The working head of a concrete screed rolls by 7 degrees each way about this pin, which sticks out from a 12 mm steel plate at the tip of the arm. Starting at the plate's face, the head's boss takes up 113 mm along the pin: 107 mm of boss and a 3 mm bush flange at each end. The two bushes are 25 mm long and are bored to suit the pin. Behind the plate there is 20 mm of free depth.

The head must turn freely but not slide off. It weighs up to 85 kg with concrete on it, and a heap at one end of its blade twists the joint sideways with 1.3 kN m. The motion is slow, the surroundings wet and gritty. Plan for 200 a year.

Sideways twist rules here, because the pin is held at one end only. At 40 mm nominal the section modulus is 6,255 mm³ and the stress 1.3 kN m / 6,255 mm³ = 208 MPa, which S355 carries. A 30 mm pin would see 490 MPa and bend. S355 also welds well, and the pin is welded into the plate.

It is turned from bar. A 48 mm head, 5 mm thick, rests against the back of the plate and fits the free depth. The shank is 39.94 mm in diameter, for a running fit, and 125.5 mm long: plate, boss and flanges plus 0.5 mm.

That half millimetre matters. A nut on the M20 end pulls a wide washer against the shank's shoulder, not against the bush, so the head stays on and still turns. A relief groove lets the thread run out.

The part in OpenSCAD (millimetres):

```openscad
// Roll pin. z = 0 under its head, on the back of the plate; the face that the boss starts from lies at z = 12.

$fn = 96;

PIN_PLAY = 0.06;
BUSH_FLANGE = 3;
ROLL_PIN_D = 40;
ROLL_BOSS_L = 107;
KNUCKLE_T = 12;
ROLL_PIN_L = KNUCKLE_T + ROLL_BOSS_L + 2 * BUSH_FLANGE + 0.5;

// [diameter, length]
head = [48, 5];
shank = [ROLL_PIN_D - PIN_PLAY, ROLL_PIN_L];
thread = [20, 34];
relief = [16.4, 4];
seat = 2;
rim = 1;  // chamfer at both ends

relief_z = shank[1] + seat;
top = shank[1] + thread[1];

rotate_extrude()
    polygon([
        [0, -head[1]],
        [head[0] / 2 - rim, -head[1]],
        [head[0] / 2, -head[1] + rim],
        [head[0] / 2, 0],
        [shank[0] / 2, 0],
        [shank[0] / 2, shank[1]],
        [thread[0] / 2, shank[1]],
        [thread[0] / 2, relief_z],
        [relief[0] / 2, relief_z],
        [relief[0] / 2, relief_z + relief[1]],
        [thread[0] / 2, relief_z + relief[1]],
        [thread[0] / 2, top - rim],
        [thread[0] / 2 - rim, top],
        [0, top]
    ]);
```
